At the rear of a stepper motor's stator, one part must guide the wire round twelve poles, hold the coil ends in, and carry the connection board. Heights are from the stack's end face, radii from the axis.

- Poles: 8 mm wide, every 30°, slots from radius 34 to 47.3. Slot film 0.5 mm thick stands 2.5 mm out along their flanks, the slot floors and the backs of the pole shoes.
- Coil ends: 7.9 mm high at radius 35.3, rising to 10.9 mm at 46.7.
- Centring: a 101.5 mm bore with a keyway 3.4 wide and 1.6 deep at 180°, free up to 3.5 mm high.
- Keep outside radius 31.2 for the rotor, and inside a 98 mm bell bore above the centring bore.
- 24 terminal pins, 1.2 mm thick, with barbed feet, at radius 33.3, 4.5 mm either side of each pole's centreline; feet at 5 mm. The winder wraps wire on them from 9 to 12 mm.
- Board: 1.6 mm thick, underside at 14 mm, 95.5 mm across, with 1.85 mm holes at radius 32.7, at 0°, 120°, 240° and 270°.

Windings run hot, at 310 V. We need 10,000 a year.

Wire tension, heat and 310 V point to flame-retardant, glass-filled nylon. Injection moulding gives all twelve poles their guides in one piece.

Each arm is at most 7.7 mm wide between the films, and widens to a 9 mm crown over them. The wire therefore bends on a 1 mm radius, not on the film's edge. Arms are cored from below to keep the walls even.

Fences 9 mm high on the bore side and a rim outside keep the coil ends in. Three ears centre the part in the bore, and one has the key.

Pin bosses are 3.4 mm across, with holes 0.012 mm under the pin and 4 mm deep, so the feet sit at 5 mm. Their barbs hold them, as a moulded hole varies by more than 0.012 mm.

Rim and posts rise to 14 mm and carry the board. Four 1.6 mm pegs pass through it and are heat-staked to 3 mm heads. Such heads can't pass the board's 1.85 mm holes, so the pegs are moulded straight and 4.4 mm long: 1.6 mm for the board, and 2.8 mm to melt into a head 0.8 mm high. The model shows them as moulded. Their uneven angles let the board fit only one way.

The model, in FreeCAD:

```python
"""Terminal insulator, as moulded. Its straight pegs are heat-staked once the board is on."""

import math

import FreeCAD as App
import Part
from FreeCAD import Vector

CORE_DRAFT = 2
REGISTER_D = 101.5
KEYWAY_W, KEYWAY_H, KEYWAY_ANGLE = 3.4, 1.6, 180  # in the centring bore
POLES = 12
POLE_W = 8
LINER_T = 0.5
LINER_CUFF = 2.5  # creepage past each end of the stack
PIN_R, PIN_Y = 33.3, 4.5
PIN_ANGLE = math.degrees(math.asin(PIN_Y / PIN_R))
PIN_D = 1.2
PIN_PRESS = 0.012
PIN_DEPTH = 4
PIN_BOSS_D = 3.4
ARM_W, ARM_T, ARM_R = POLE_W - 0.3, 4.2, 1
CROWN_W, CROWN_Z = POLE_W + 2 * LINER_T, LINER_CUFF + 0.2
ARM_CORE_L, ARM_CORE_W = 11, 4.5
RIM_OD = 96.4
RIM_ID = 93.6
EAR_W, EAR_PLAY, EAR_DRAFT = 6, 0.2, 8
FENCE_X, FENCE_T, FENCE_W, FENCE_H = 32.7, 2, 12, 9
POST_T, POST_W, POST_H = 1.8, 3, 14
PEG_D, PEG_ANGLES = 1.6, (0, 120, 240, 270)  # uneven, so that the board fits one way
PEG_HEAD_D, PEG_HEAD_H = 3, 0.8  # once staked
PLASTIC_DRAFT = 0.5
BOARD_T = 1.6


def lean(depth, angle=CORE_DRAFT):
    """How far a drafted wall moves over its depth."""
    return depth * math.tan(math.radians(angle))


def polar(radius, angle):
    return radius * math.cos(math.radians(angle)), radius * math.sin(math.radians(angle))


POLE_ANGLES = [k * 360 / POLES for k in range(POLES)]
PIN_PLACES = [polar(PIN_R, angle + side * PIN_ANGLE) for angle in POLE_ANGLES for side in (-1, 1)]
PEG_PLACES = [polar(FENCE_X, angle) for angle in PEG_ANGLES]


def around(shape, angles):
    """Copies of a shape, turned about Z."""
    return [shape.rotated(Vector(0, 0, 0), Vector(0, 0, 1), angle) for angle in angles]


def rounded_rectangle(length, width, radius, z):
    """A wire centred on Z."""
    x, y = length / 2 - radius, width / 2 - radius
    centres = [(x, y), (-x, y), (-x, -y), (x, -y)]
    arcs = [
        Part.makeCircle(radius, Vector(u, v, z), Vector(0, 0, 1), 90 * k, 90 * k + 90)
        for k, (u, v) in enumerate(centres)
    ]
    edges = []
    for arc, following in zip(arcs, arcs[1:] + arcs[:1]):
        edges += [arc, Part.makeLine(arc.Vertexes[-1].Point, following.Vertexes[0].Point)]
    return Part.Wire(edges)


def rounded_block(length, width, radius, height, draft):
    """A block with round corners that narrows from XY to its height, which may be negative."""
    inset = lean(abs(height), draft)
    foot = rounded_rectangle(length, width, radius, 0)
    end = rounded_rectangle(length - 2 * inset, width - 2 * inset, radius - inset, height)
    return Part.makeLoft([foot, end], True, True)


def sharp_block(length, width, height, draft):
    """A block with sharp corners that narrows from XY to its height, which may be negative."""
    inset = lean(abs(height), draft)
    x, y = length / 2, width / 2
    block = Part.makeWedge(-x, 0, -y, -y + inset, -x + inset, x, abs(height), y, y - inset, x - inset)
    return block.rotated(Vector(0, 0, 0), Vector(1, 0, 0), 90 if height > 0 else -90)


def register_keyway(height, draft, play=0.0):
    """The keyway in the centring bore or, smaller by play, the insulator's key"""
    keyway = rounded_block(2 * (KEYWAY_H - play), KEYWAY_W - 2 * play, 0.6, height, draft)
    return around(keyway.translated(Vector(REGISTER_D / 2, 0, 0)), [KEYWAY_ANGLE])[0]


def insulator_frame(rim_h):
    """The arms' crowns take the wire over the ends of the slot film. Rim and fences keep the coil ends in."""
    taper = lean(rim_h, PLASTIC_DRAFT)
    flank = [(ARM_W / 2 - taper, 0), (ARM_W / 2, CROWN_Z), (CROWN_W / 2, CROWN_Z), (CROWN_W / 2, ARM_T)]
    corners = [Vector(FENCE_X, y, z) for y, z in [*flank, *[(-y, z) for y, z in reversed(flank)]]]
    arm = Part.Face(Part.makePolygon(corners + corners[:1])).extrude(Vector(RIM_ID / 2 + 0.5 - FENCE_X, 0, 0))
    crown_edges = [e for e in arm.Edges if e.CenterOfMass.z > ARM_T - 0.01 and abs(e.CenterOfMass.y) > 1]
    arm = arm.makeFillet(ARM_R, crown_edges)

    base = Vector(0, 0, CROWN_Z)
    rim = Part.makeCone(RIM_OD / 2, RIM_OD / 2 - taper, rim_h - CROWN_Z, base)
    rim = rim.cut(Part.makeCone(RIM_ID / 2, RIM_ID / 2 + taper, rim_h - CROWN_Z, base))

    # Three ears centre it in the bore; one has the key
    ear_r = REGISTER_D / 2 - EAR_PLAY
    bore = Part.makeCone(ear_r - lean(CROWN_Z, EAR_DRAFT), ear_r, CROWN_Z)
    ear = sharp_block(EAR_W, EAR_W, -CROWN_Z, EAR_DRAFT)
    ear = ear.translated(Vector(RIM_ID / 2 - 0.5 + EAR_W / 2, 0, CROWN_Z))
    ears = [e.common(bore) for e in around(ear, [KEYWAY_ANGLE + k * 120 for k in range(3)])]
    key = register_keyway(-CROWN_Z, EAR_DRAFT, EAR_PLAY).translated(base)

    fences = []
    for height in (FENCE_H - CROWN_Z, -CROWN_Z):
        fence = rounded_block(FENCE_T, FENCE_W, 0.6, height, PLASTIC_DRAFT)
        fences += around(fence.translated(Vector(FENCE_X, 0, CROWN_Z)), POLE_ANGLES)

    insulator = rim.multiFuse([*around(arm, POLE_ANGLES), *ears, key, *fences]).removeSplitter()

    # The arms are cored out from the stack's side
    core = rounded_block(ARM_CORE_L, ARM_CORE_W, 1, LINER_CUFF, CORE_DRAFT)
    core = core.translated(Vector((FENCE_X + RIM_ID / 2 + FENCE_T / 2) / 2, 0, 0))
    return insulator.cut(around(core, POLE_ANGLES))


def terminal_frame():
    """The rear insulator up to the board, which lies on its posts and rim; bosses on the fences take the terminal pins."""
    post = sharp_block(POST_T, POST_W, POST_H - FENCE_H, PLASTIC_DRAFT)
    posts = around(post.translated(Vector(FENCE_X, 0, FENCE_H)), POLE_ANGLES)
    boss_h = FENCE_H - CROWN_Z
    boss_r = PIN_BOSS_D / 2
    bosses = [
        Part.makeCone(boss_r, boss_r - lean(boss_h, PLASTIC_DRAFT), boss_h, Vector(x, y, CROWN_Z))
        for x, y in PIN_PLACES
    ]
    insulator = insulator_frame(POST_H).multiFuse(posts + bosses).removeSplitter()
    holes = [
        Part.makeCylinder((PIN_D - PIN_PRESS) / 2, PIN_DEPTH, Vector(x, y, FENCE_H - PIN_DEPTH))
        for x, y in PIN_PLACES
    ]
    return insulator.cut(holes)


# Each peg stands above the board by the plastic that its head takes
peg_h = BOARD_T + PEG_HEAD_H * (PEG_HEAD_D / PEG_D) ** 2
peg = Part.makeCylinder(PEG_D / 2, peg_h)
peg = peg.makeChamfer(0.3, [e for e in peg.Edges if e.CenterOfMass.z > peg_h - 0.01])
pegs = [peg.translated(Vector(x, y, POST_H)) for x, y in PEG_PLACES]

result = terminal_frame().multiFuse(pegs).removeSplitter()
Part.show(result)
```
